This shelf sits on a furnace's loading lift and carries the vacuum closure that is pressed up against the process tube. Sizes are from the tube's axis and the shelf's top face.

- The lift's saddle stands 194 mm behind. It has 6.6 mm holes 40 mm to each side, 9 and 26 mm down, and 14 mm to each side, 9 mm down.
- The closure floats on three cushions: two of 24 mm, 52 mm to each side and 10 mm in front, and one of 16 mm, 52 mm behind. An M6 screw slides through the shelf under each.
- A thermocouple with a 24 mm head hangs from the closure on the axis, below the shelf. Both come off together to the front.
- Two ribs 15 mm wide bear on its underside 57.5 mm to each side, from 12 to 55 mm behind and from 180 mm to the saddle. Their M5 threads lie 30 and 187 mm behind.
- Two M4 cable clips sit on the right side, 50 and 115 mm behind.
- The lift can push with 900 N.
- 30 a year.

The closure must lift off forward with its thermocouple in place, so the shelf is a fork. Its slot is 70 mm wide, open at the front and round about the tube's axis, which leaves 23 mm on each side of the thermocouple's head.

It is milled from 6061 plate, 130 × 216 × 35 mm, and anodised. The thickness gives room for two rows of M6 threads in the back edge, 17 mm apart and 9 mm from either face.

The arms beside the slot are 30 mm wide, enough for the 24 mm cushions. An arm takes at most 450 N, 22 mm in front of its rib: 450 × 22 / (30 × 35² / 6) = 1.6 MPa.

Behind the rear cushion a pocket 90 × 99 mm leaves a 12 mm web and saves about 0.55 kg. It lies between the places where the ribs bear, so they meet solid metal. The cushions' screws run in 6.6 mm holes, free to slide as the cushions give.

CAD program (CadQuery, mm):

```python
"""Shelf. The origin is on the tube's axis, in the top face."""

import cadquery as cq

SIDES = (-1, 1)
PITCH = {3: 0.5, 4: 0.7, 5: 0.8, 6: 1, 8: 1.25, 10: 1.5, 12: 1.75, 16: 1.5, 20: 1.5, 32: 1.5}
CLEAR = {3: 3.4, 4: 4.5, 5: 5.5, 6: 6.6, 8: 9}
SINK = {3: 6.5, 4: 8, 5: 10, 6: 11, 8: 14}
BED_X = 65
BLOCK_V = -21
LOADING_Y = 235
LOADING_SADDLE_T = 20
SHELF_T, SHELF_WEB, SHELF_FRONT = 35, 12, -22
SHELF_BACK = LOADING_Y + BLOCK_V - LOADING_SADDLE_T
SHELF_SCREWS = [(s * x, z) for s in SIDES for x, z in ((40, -9), (40, -26), (14, -9))]
RIB_T = 15
RIB_W = 14
RIB_X = BED_X - RIB_T / 2
RIB_SCREWS = (30, SHELF_BACK - RIB_W / 2)
SHELF_CLIPS = (50, 115)
CUSHIONS = [(-52, -10), (52, -10), (0, 52)]


def tap(thread, plane, points, depth):
    """Blind tapped holes; the core hole runs three pitches deeper."""
    core = plane.pushPoints(points).circle((thread - PITCH[thread]) / 2).extrude(depth + 3 * PITCH[thread])
    return core.union(plane.pushPoints(points).circle(thread / 2).extrude(depth))


tube = cq.Workplane("XY").center(0, -35).slot2D(140, 70, 90).extrude(-SHELF_T)

# lightening pocket
pocket = (
    cq.Workplane("XY", origin=(0, 70, -SHELF_T))
    .box(90, SHELF_BACK - 25 - 70, SHELF_T - SHELF_WEB, centered=(True, False, False))
    .edges("|Z")
    .fillet(10)
)

shelf = (
    cq.Workplane("XY", origin=(0, SHELF_FRONT, -SHELF_T))
    .box(2 * BED_X, SHELF_BACK - SHELF_FRONT, SHELF_T, centered=(True, False, False))
    .cut(tube)
    .cut(pocket)
    .cut(tap(6, cq.Workplane("XZ", origin=(0, SHELF_BACK, 0)), SHELF_SCREWS, 14))
    .faces(">Z")
    .workplane(origin=(0, 0, 0))
    .pushPoints(CUSHIONS)
    .hole(CLEAR[6])
    .pushPoints([(s * RIB_X, y) for s in SIDES for y in RIB_SCREWS])
    .cboreHole(CLEAR[5], SINK[5], 5.5)
    .cut(tap(4, cq.Workplane("ZY", origin=(BED_X, 0, 0)), [(-SHELF_T / 2, y) for y in SHELF_CLIPS], 8))
)

result = shelf
```
